A robot's menu is worked with one finger-turned knob that also clicks when pressed. Heights in mm from the floor of the round well that it sits in.

- The well is 35 across at the panel's face, narrows slightly, and is 7 deep.
- Encoder shaft: 6 across, ending at 12.5. From 5.5 up it has a flat, 1.5 from the axis.
- Encoder nut: 11.6 over its corners, up to 2. Threaded bush: 7 across, up to 4.5.
- Pressing moves the shaft down by 0.5.
- Turning takes 0.01 N m, with 20 clicks a turn; fingers may be greasy.
- It must come off for repairs without harm to the encoder.
- Indoor use, 200 a year.

At 200 a year a mould for so small a knob does not pay, and the cross hole would need a slide in it. Printing in PA12 powder gives recess, bore and cross hole in one piece; tumbling smooths the surface.

The knob is 31 mm across, which leaves nearly 2 mm to the well, and 12.5 mm high. It sits 1.5 mm off the floor, so the 0.5 mm click is free, and stands 7 mm out of the panel. Eight flutes, 1.2 mm deep, give greasy fingers a hold.

Underneath, a 13 mm recess clears the nut and a narrower step clears the bush. The 6.2 mm bore is closed at the top, where the shaft's end bears, so a press goes straight into the switch.

An M3 set screw presses on the flat and forms its own thread in a 2.5 mm hole. The outer part of that hole is 3.2 mm wide and opens in a flute. Loosen the screw and the knob lifts off.

The model, in build123d:

```python
"""Dial. z = 0 is its underside, 1.5 above the floor of the well."""

from build123d import *

DIAL_D = 31
DIAL_H = 12.5
GRUB_L = 10
GRUB_Z = 8
UP = (Align.CENTER, Align.CENTER, Align.MIN)

with BuildPart() as dial:
    Cylinder(DIAL_D / 2, DIAL_H, align=UP)
    fillet(dial.edges().group_by(Axis.Z)[-1], 1.5)
    with PolarLocations(DIAL_D / 2 + 4.8, 8):  # finger flutes
        Cylinder(6, DIAL_H, align=UP, mode=Mode.SUBTRACT)
    Cylinder(6.5, 3.5, align=UP, mode=Mode.SUBTRACT)  # room for the encoder's nut and bush
    Cylinder(3.8, 4.5, align=UP, mode=Mode.SUBTRACT)
    Cylinder(3.1, DIAL_H - 1.5, align=UP, mode=Mode.SUBTRACT)  # the 6 mm flatted shaft of an EC11 encoder
    with Locations(Plane((0, 0, GRUB_Z), z_dir=(0, 1, 0))):  # for the set screw
        Cylinder(1.25, DIAL_D, align=UP, mode=Mode.SUBTRACT)
        with Locations((0, 0, GRUB_L)):
            Cylinder(1.6, DIAL_D, align=UP, mode=Mode.SUBTRACT)

result = dial.part
```
